The upper eye of a vehicle's front damper hangs on an M8 bolt that crosses between two steel walls. This part keeps the eye in the middle, one on each side of it.

- The walls' inner faces are 82 mm apart.
- The eye's steel ball is 21.8 mm wide, with collars 11 mm across.
- The bolt is tightened, and the walls may be drawn in by 0.2 mm in all.
- A wheel knock pulls on the eye with up to 2,400 N, square to the bolt.
- The spring below the eye is 43 mm across and must stay free.
- The area is open to dust but not to rain.

Each vehicle takes four, so 1,200 are made a year.

A bare M8 bolt across 82 mm would see 2,400 × 82 / 4 = 49 N m, or nearly 1,000 MPa. The spacers must therefore stiffen the bolt as well as centre the eye.

Each is a plain sleeve, 30 mm long and 16 mm across, with an 8.2 mm hole. Two of them and the ball make 81.8 mm, so the stack slips between the walls and the bolt then clamps it. While it stays clamped, the sleeve bends with the bolt. Near its inner end it sees 1,200 N × 30 mm = 36 N m on 374 mm³, about 96 MPa, which even S235 would carry.

The end face decides the steel. It meets the ball only on the 11 mm collar, a ring of 42 mm². An M8 bolt of class 8.8, fully tightened, clamps with about 17 kN, or 400 MPa there. The knock bends ring and bolt together, 698 mm⁴ in all, and adds 36,000 × 5.5 / 698 = 284 MPa at the ring's edge. Under nearly 690 MPa S235 is crushed and the clamp slackens. The spacer is therefore made of 42CrMo4, quenched and tempered, which yields at 750 MPa or more in this size. The ball's collar bears the same pressure, so the damper's designer is asked for a hardened ball that yields no sooner.

It is turned from bar, because square end faces decide how evenly the stack is clamped, then drilled and zinc plated. The bar is bought quenched and tempered. Hydrogen from the plating can make steel this strong brittle, so the spacers are baked at about 200 °C straight afterwards. The outer edges have 0.5 mm chamfers.

The model, in FreeCAD:

```python
"""Damper spacer."""

import FreeCAD as App
import Part
from FreeCAD import Vector

LEAD_IN = 0.5
BULKHEAD_GAP = 82
EYE_W = 22
PIN_D = 8
SPACER_L = (BULKHEAD_GAP - EYE_W) / 2
SPACER_D = 16  # of 42CrMo4, quenched and tempered: the ball's collar, only 11 across, presses on its end

# a lead-in chamfer on each outer corner
piece = Part.makeCylinder(SPACER_D / 2, SPACER_L)
rims = [e for e in piece.Edges if isinstance(e.Curve, Part.Circle)]
piece = piece.makeChamfer(LEAD_IN, rims)

hole = Part.makeCylinder((PIN_D + 0.2) / 2, SPACER_L, Vector(0, 0, 0))

result = piece.cut(hole)
Part.show(result)
```
